- Seals the open foot of a suction duct on a robot's floor plate. Up to 10 kPa pulls air in at any gap; the fan above is noisy.
- The plate has a recess 1.4 mm deep. Its front part is 82.6 wide and 10.4 long. From its rear edge a run 41.6 wide leads back to a round end, whose centre is 18 mm right of the middle and 43.6 mm behind the front edge.
- The duct's walls are 1.8 mm thick at the foot. They follow the recess, 0.2 mm outside its edge, and come down level with the plate's surface.
- Two screws draw the duct down.
- 50,000 a year.

A ring as narrow as the duct's wall would be limp and awkward to lay. One full sheet seals the same edge, drops into the recess without glue, and also covers the duct's floor, where it deadens some of the noise.

The foam is 2 mm thick in a recess of 1.4 mm, so it stands 0.6 mm proud. The duct's wall presses it back by that amount, 30 % of its thickness, along a line about 1.5 mm wide. The outermost part of the wall then meets the plate, which stops the screws from crushing the foam further.

The outline is the recess less 0.1 mm all round. It is flat and has no holes, so a steel-rule die cuts it in one stroke. The offset run lets it lie only one way up.

The part in FreeCAD (millimetres):

```python
"""Duct mat. Seals the duct's foot on the floor plate, and deadens it.

It is drawn where it lies in the robot: x runs to the left from the robot's middle, y to the rear.
The recess's front edge is at y = 70.4, and the plate's surface at z = 21.
"""

import FreeCAD as App
import Part
from FreeCAD import Vector

FLOOR_Z1 = 21.0
DUCT = dict(x=41.5, y0=70.2, y1=81.0, r=21.0, mat=2.0, sunk=1.4)
FAN_AT = (-18.0, 114.0)


def outline(corners, z):
    """A polygon with square corners, at height z; a third number rounds that corner."""
    points = [Vector(x, y, z) for x, y, r in corners]
    bends = []
    for i, (x, y, r) in enumerate(corners):
        p = points[i]
        back = (points[i - 1] - p).normalize()
        ahead = (points[(i + 1) % len(points)] - p).normalize()
        middle = p + (back + ahead) * (r * (1 - 0.5 ** 0.5))
        bends.append((p + back * r, middle, p + ahead * r))
    edges = []
    for i, (start, middle, end) in enumerate(bends):
        edges.append(Part.LineSegment(bends[i - 1][2], start).toShape())
        if corners[i][2]:
            edges.append(Part.Arc(start, middle, end).toShape())
    return Part.Face(Part.Wire(edges))


def duct_corners(inset):
    """The duct's footprint: the hood, and the run to the fan."""
    d, (x, y) = DUCT, FAN_AT
    half, r, y0, y1 = d["x"] - inset, d["r"] - inset, d["y0"] + inset, d["y1"] - inset
    return [(-half, y0, 2), (half, y0, 2), (half, y1, 2), (x + r, y1, 1), (x + r, y + r, r - 0.1), (x - r, y + r, r - 0.1), (x - r, y1, 0), (-half, y1, 2)]


floor = FLOOR_Z1 - DUCT["sunk"]
mat = outline(duct_corners(0.3), floor).extrude(Vector(0, 0, DUCT["mat"]))

result = mat
Part.show(result)
```
